One side of a robot's nodding head is carried by a pin in a 625 ball bearing, 5 x 16 x 5 mm, whose face is flush with a fixed post. The head's plastic carrier faces it 15 mm away, with a recess 12.4 mm across and 1 deep, and a 4.5 mm hole through the 3 mm of wall that remains. Beyond the bearing the post is open, 13 mm across. A servo on the other side already fixes the head sideways, and the head is lowered over the posts once the bearing and pin are in place. The head weighs 1.2 kg and nods 10 degrees each way; 150 are needed a year.

The servo already locates the head, so this side must slide or the two would fight. The pin is fixed to the carrier and floats in the bearing. I turn it from stainless 303, which stays clean without plating.

The journal is 4.98 mm, a sliding fit in the 5 mm bore, and passes the bearing by 0.5 mm. A 7.5 mm shoulder stops 2.5 mm short of the bearing. That float also solves the assembly: the pin stands out 16 mm in a 15 mm gap, and pushed in by 2.5 mm it lets the carrier come down past it. Drawn out again, it enters the recess by 1 mm.

The body is 12 mm across, to fill the recess and give the plastic a broad seat. An M4 thread 8 mm deep takes the screw through the carrier. A pin round all over would turn in the bearing, spin with the screw and give a spanner no hold. So the body has two milled flats 10 mm across, 8 mm long from its bearing end, for an open spanner in the 15 mm gap. Even with the head's whole 12 N on it, the journal sees 12 x 5 / 12.1 = 5 MPa at the shoulder.

The part in CadQuery (millimetres):

```python
"""Tilt pin."""

import cadquery as cq

TILT_BEARING = (5, 16, 5, 8.5)
CHEEK_X = 23
CHEEK_THICK = 8
TILT_THREAD = 8
TILT_PIN_D, TILT_PILOT, TILT_FLOAT = 12, 1, 2.5  # the pin slides in its bearing, so that only the servo holds the head sideways
TILT_FLATS = (10, 8)  # across and length: an open spanner holds the pin as its screw is driven
TRUNNION_X = 46


def turned(profile):
    """A section of (radius, z) corners, revolved about Z."""
    return cq.Workplane("XZ").polyline(profile).close().revolve(360, (0, 0, 0), (0, 1, 0))


def tilt_pin_profile():
    long, r, end = TRUNNION_X + TILT_PILOT - CHEEK_X - CHEEK_THICK, TILT_BEARING[0] / 2 - 0.01, -TILT_BEARING[2] - 0.5
    body, stop = TILT_PIN_D / 2, TILT_FLOAT
    return [(0, long - TILT_THREAD), (2, long - TILT_THREAD), (2, long), (body - 0.5, long), (body, long - 0.5), (body, stop + 1), (3.75, stop + 1), (3.75, stop),
            (r, stop), (r, end + 0.5), (r - 0.5, end), (0, end)]


# The flats start at the body's bearing end, and leave it round where it enters the recess
flats = (
    cq.Workplane("XY", origin=(0, 0, TILT_FLOAT + 1))
    .pushPoints([(side * (TILT_FLATS[0] + TILT_PIN_D) / 2, 0) for side in (1, -1)])
    .box(TILT_PIN_D, TILT_PIN_D, TILT_FLATS[1], centered=(True, True, False))
)

result = turned(tilt_pin_profile()).cut(flats)
```
